Half of a lifting handle hangs on this upright piece of a planter's wall, just right of the middle joint of the long side. The wall is 205 mm high and leans out 6.5 degrees; outer corners lie on an 800 mm radius at the rim, and the glued neighbours stand at 2.5 degrees with the same pair of edges. Measured from the middle joint and the ground, 3 x 16 mm wood screws enter 12.5 mm to the right at 115 mm (the handle, through 1.9 mm of steel) and 7.5 mm to the right at 153 and 18 mm (two hoops, through 1.3 mm). The handle screw is pulled with 136 N. Hoops are driven up the wall until they grip, so their height varies by some millimetres. No screw may show inside. The floor's level edge, 8.5 mm thick, has its underside at 24 mm and ends 11 mm in from the outer face. Outdoor use; 4,000 a year.

Three screws in a strip 34 mm wide decide which edge goes where. The joint needs a bead on one edge and a cove on the other, both of 12 mm radius. With the bead on the left, the hoop screws, 7.5 mm from the joint, have 6 mm of wood beside the thread. A cove there is 4 mm deep and would leave 2 mm.

The piece is pine, grain upright, 18 mm thick. The screws reach at most 14.7 mm into it and leave 3.3 mm over the tip. Pilots are 2 mm wide and 15 mm deep, and are drilled last, through the hoops and the handle, because the hoops' height isn't known before. The handle screw has about 10 mm of full thread in the wood, so 136 N is about 4.5 N per mm² of diameter times length, modest for pine.

The floor's groove is 9 mm wide, 8.5 mm deep and level. At the brief's 18 mm the lowest pilot would pass 3.3 mm under it. That is too little for a hoop whose height varies: one that grips 4 mm higher would put the pilot into the groove. So this pilot is 4 mm lower, 14 mm above the ground, which leaves 7.3 mm, and still 3.3 mm when the hoop grips 4 mm higher. The lower hoop's designer is asked to move all its holes down by the same 4 mm; the pilots in the other staves are drilled through them and follow.

CAD program (CadQuery, mm):

```python
"""Right handle stave. Grain along z, outer face on y = 0, origin in the middle of its foot; the middle joint is its left edge (-x)."""

from math import atan, cos, degrees, radians, sin, sqrt, tan
import cadquery as cq

HEIGHT, LEAN, WALL = 205, 6.5, 18
PER_ARC = 6
SIDE_R = 800  # at the rim
END_TURN = 27.5  # from one end stave to the next
SIDE_TURN = 180 / PER_ARC - END_TURN
JOINT_R = 12  # each stave's left edge is a bead that lies in the cove of its neighbour
LIP = 1  # taken off the cove's outer lip
EASE, EASE_IN = 1, 2  # chamfers across the staves' ends, outside and inside
GROOVE_Z, GROOVE_W, GROOVE_DEPTH, GROOVE_R = 24, 9, 8.5, 4
HOOP_W = 25.4
UPPER_Z = 149  # middle of the strip
PILOT_D = 2
PILOT_DEPTH = 15
SCREW_Z = 153, 14  # the lower one clears the floor's groove even if the hoop grips some mm higher
SCREW_OFFSET = 7.5
PLATE_T = 1.9
SLEEVE_R = 2.3
FIX_X, FIX_DROP = 12.5, 17.5
HANDLE_Z = UPPER_Z - (HOOP_W / 2 + SLEEVE_R + PLATE_T) * cos(radians(LEAN))
SLOPE = tan(radians(LEAN))
FACE_LEAN = degrees(atan(SLOPE * cos(radians(SIDE_TURN / 2))))
JOINT_CENTRE = sqrt(JOINT_R ** 2 - (WALL / 2) ** 2), WALL / 2

ORIGIN, X_AXIS, Z_AXIS = cq.Vector(0, 0, 0), cq.Vector(1, 0, 0), cq.Vector(0, 0, 1)


def radius_at(z):
    return SIDE_R - (HEIGHT - z) * SLOPE


def half_width(z):
    return radius_at(z) * sin(radians(SIDE_TURN / 2))


def stave_place():
    """The stave right of the handle's middle; its place is measured from the centre of its arc."""
    bearing = -90 + SIDE_TURN / 2
    reach = radius_at(0) * cos(radians(SIDE_TURN / 2))
    foot = cq.Vector(reach * cos(radians(bearing)), reach * sin(radians(bearing)), 0)
    return cq.Location(foot, Z_AXIS, bearing + 90) * cq.Location(ORIGIN, X_AXIS, FACE_LEAN)


def joint_plane(side):
    """Square to a stave's left (-1) or right (1) joint, at the foot: x along the wall, y inward."""
    return cq.Plane(
        cq.Location(cq.Vector(side * half_width(0), 0, 0), X_AXIS, -FACE_LEAN)
        * cq.Location(ORIGIN, Z_AXIS, side * SIDE_TURN / 2)
        * cq.Location(ORIGIN, X_AXIS, LEAN)
    )


def on_face(x, z):
    """A place on a stave's outer face: x from its middle, z above the ground."""
    return cq.Location(cq.Vector(x, 0, z / cos(radians(FACE_LEAN))), X_AXIS, 90)


HANDLE = cq.Location(cq.Vector(0, -radius_at(HANDLE_Z), HANDLE_Z), X_AXIS, LEAN)
SIDE_PILOTS = [on_face(SCREW_OFFSET - half_width(at), at) for at in SCREW_Z]
RIGHT_FIX = stave_place().inverse * HANDLE * cq.Location(cq.Vector(FIX_X, 0, -FIX_DROP), X_AXIS, 90)


def stave_side():
    """A stave seen from its edge: y through the wall, z along the grain, both ends level in the tub."""
    lean = radians(FACE_LEAN)
    length, skew = HEIGHT / cos(lean), WALL * tan(lean)
    return (
        cq.Sketch()
        .polygon([(0, 0), (WALL, -skew), (WALL, length - skew), (0, length), (0, 0)])
        .vertices("<X").chamfer(EASE)
        .reset()
        .vertices(">X").chamfer(EASE_IN)
        .reset()
    )


pilots = [RIGHT_FIX, *SIDE_PILOTS]

stave = cq.Workplane("YZ").placeSketch(stave_side()).extrude(half_width(HEIGHT) + WALL / 2, both=True)

# On the inner face, from the groove's lower flank: x level and inward, y up
groove_foot = GROOVE_Z / cos(radians(FACE_LEAN)) - WALL * tan(radians(FACE_LEAN))
groove = (
    cq.Workplane("YZ", origin=(0, WALL, groove_foot))
    .transformed(rotate=(0, 0, -FACE_LEAN))
    .center(0, GROOVE_W / 2)
    .placeSketch(cq.Sketch().rect(2 * GROOVE_DEPTH, GROOVE_W).vertices().fillet(GROOVE_R).reset())
    .extrude(HEIGHT, both=True)
)
stave = stave.cut(groove)

# bead
bead = cq.Workplane(joint_plane(-1)).center(*JOINT_CENTRE).circle(JOINT_R).extrude(2 * HEIGHT, both=True)
beside_bead = (
    cq.Workplane(joint_plane(-1))
    .center(*JOINT_CENTRE)
    .center(-1.5 * JOINT_R, 0)
    .rect(3 * JOINT_R, 3 * JOINT_R)
    .extrude(2 * HEIGHT, both=True)
    .cut(bead)
)
stave = stave.cut(beside_bead)

# cove
cove = joint_plane(1)
stave = stave.cut(
    cq.Workplane(cove).center(*JOINT_CENTRE).circle(JOINT_R).extrude(2 * HEIGHT, both=True)
)
lip = cq.Plane(cove.origin - cq.Vector(LIP, 0, 0), cove.zDir, cove.zDir.cross(cq.Vector(0, 1, 0)))
stave = stave.cut(cq.Workplane(lip).rect(4 * HEIGHT, 4 * HEIGHT).extrude(-HEIGHT))

for pilot in pilots:
    stave = stave.cut(cq.Workplane(cq.Plane(pilot)).circle(PILOT_D / 2).extrude(-PILOT_DEPTH))

result = stave
```
